Between a motor's frame and its terminal box there is a joint that must keep out rain and hose water. Both faces are flat iron, 110 mm square; take their centre as zero, with X toward the pump and Y up. Four 5/16 in screws on an 84 mm square pull them together, and the joint closes to 1.6 mm.

The box has an 84 mm round window at zero. The frame has a 36 mm hole at X 22, through which three motor leads come out, each 7.5 mm thick. They shake with the motor and must not touch the iron. The frame also has an earth screw at X -10, Y -20, with a 16 mm wide cable lug that runs upward from it and must lie on bare metal. At X -30 there is a 16 mm hole over a set screw, which should stay covered. Yearly need: 500.

One piece can seal the joint and guide the leads, so I make the gasket its own grommet. It is die cut from 2 mm EPDM sheet, which stands weather well. Closing to 1.6 mm squeezes it by 20%.

It covers the full 110 mm square, with 9 mm holes for the screws. Across the frame's 36 mm hole the sheet stays whole except for three 7.5 mm holes, 11 mm apart, which hold each lead clear of the iron. The webs between them are 3.5 mm wide, enough for a steel-rule die.

The earth lug needs metal contact, so a slot 22 mm wide and 62 mm long lets it lie on the frame, with room for the wire to bend away. The slot ends 3 mm short of the lead hole and stays at least 8 mm inside the box's window, so the sealing land round the window is unbroken. The set screw's hole remains covered.

The part in OpenSCAD (millimetres):

```openscad
// Box gasket. It is also the grommet that holds the winding's leads clear of the iron. The earth lug lies in its slot.
//
// X is measured from the middle of the terminal box, so the joint's centre, zero in the brief, is at X 40 here.

$fn = 96;

UNC_5_16_CLEAR = 9;
GASKET_T = 2;
NECK_AT = 40;
NECK_SIDE = 110;
NECK_CORNER = 10;
NECK_PITCH = 84;
LEAD_AT = 62;
FRAME_EARTH_AT = [30, -20];
EARTH_SLOT_W = 22;
WIRE_D = 7.5;
WIRE_PITCH = 11;
LEADS = [for (k = [-1, 0, 1]) [LEAD_AT, k * WIRE_PITCH]];


module gasket() {
    linear_extrude(GASKET_T)
        difference() {
            translate([NECK_AT, 0])
                offset(r = NECK_CORNER)
                    offset(delta = -NECK_CORNER)
                        square(NECK_SIDE, center = true);

            for (x = [-1, 1], y = [-1, 1])
                translate([NECK_AT + x * NECK_PITCH / 2, y * NECK_PITCH / 2])
                    circle(d = UNC_5_16_CLEAR);

            for (p = LEADS)
                translate(p)
                    circle(d = WIRE_D);

            hull()
                for (side = [-1, 1])
                    translate([FRAME_EARTH_AT[0], side * FRAME_EARTH_AT[1]])
                        circle(d = EARTH_SLOT_W);
        }
}

gasket();
```
